Feet and loose cables must be kept away from the two rear castors of an indoor wheeled robot, below a sheet skirt that ends 45 mm above the ground. From the drive axle (y rearwards, x from the middle, z up from the ground), the skirt's inner faces lie at x ±281 and y 603, with corners of 6 mm inner radius; the castors swivel about x ±203, y 520 and sweep a radius of 69 mm, frame lugs stand against the skirt's sides from z 54 at y 477 to 497, and a floor plate (x ±134, z 51 to 54) reaches back to y 601 with a battery sliding out above it. The robot reverses up 1 in 12 ramps with its castors touching the ground at y 490, and they can sink 6 mm; 50 guards are needed a year.

The guard is a strip of 2 mm aluminium 5052-H32, laser-cut and bent twice to lie inside the skirt, where it is bonded. Its bends have a 6 mm outer radius to nest in the skirt's corners.

The aluminium hangs to 14 mm above the ground. Reversing on to a ramp takes up (603 − 490) / 12 = 9.4 mm, which leaves 4.6 mm at ride height. With the castors fully sunk it could scrape by about 3 mm; I accept that for the better cover.

The aluminium alone would stop feet but not cables: a mains or network lead 6 to 8 mm thick slips under a 14 mm gap and can reach a castor. So a strip of soft rubber, 2 mm thick and 42 mm high, is glued all round its outer face just under the skirt's edge. The rubber hangs to 3 mm above the ground. It is a piece of its own, cut from sheet and about 985 mm long, so the model below shows the aluminium alone. When the robot reverses on to a ramp, it folds under the aluminium, into the 4.6 mm left there. With the castors fully sunk it is pinched, which adds its 2 mm to the scrape and wears it.

The castors sweep forwards to y 520 − 69 = 451. The lower edges of guard and rubber therefore run level to y 450, so that no lead slips in beside the castors, and from there both slope up to meet the skirt at y 390.

The rubber stops only leads that come from behind or from beside the castors. One that the robot drives over forwards still passes under the skirt's front, 45 mm up, and reaches them. No guard at the rear can stop that, so this part of the need stays missed, and leads must be taken up from the robot's path.

Behind y 505 the aluminium strip rises to z 75, which gives a bond 30 mm high. Further forward it stops at z 50.5, under the lugs. Across the middle of the back it is cut to the same height, so it clears the floor plate and the battery. The inner faces leave about 7 mm beside the swinging castors.

The part in CadQuery (millimetres):

```python
"""Castor guard; the rubber strip glued to its outer face is a piece of its own."""

import cadquery as cq

BASE_X = 283
BASE_REAR = 605
SKIRT_Z = 45
SKIRT_SHEET = 2
SKIRT_BEND = 6
GUARD = ((BASE_REAR, 14), (450, 14), (390, SKIRT_Z), (390, SKIRT_Z + 5.5), (505, SKIRT_Z + 5.5), (505, SKIRT_Z + 30), (BASE_REAR, SKIRT_Z + 30))  # y, z; what lies above the skirt's edge is bonded to it
FRAME_Z = 51
WALL_X = 129


def rounded_block(wall):
    return (
        cq.Workplane("XY")
        .rect(2 * (BASE_X - wall), 2 * (BASE_REAR - wall))
        .extrude(100)
        .edges("|Z")
        .fillet(SKIRT_BEND + SKIRT_SHEET - wall)
    )


guard = rounded_block(SKIRT_SHEET).cut(rounded_block(2 * SKIRT_SHEET))
guard = guard.intersect(cq.Workplane("YZ").polyline(GUARD).close().extrude(300, both=True))
guard = guard.cut(
    cq.Workplane("XY", origin=(0, 0, FRAME_Z - 0.5))
    .box(2 * (WALL_X + 10), BASE_REAR, 100 - (FRAME_Z - 0.5), centered=(True, False, False))
)  # the battery passes here

result = guard
```
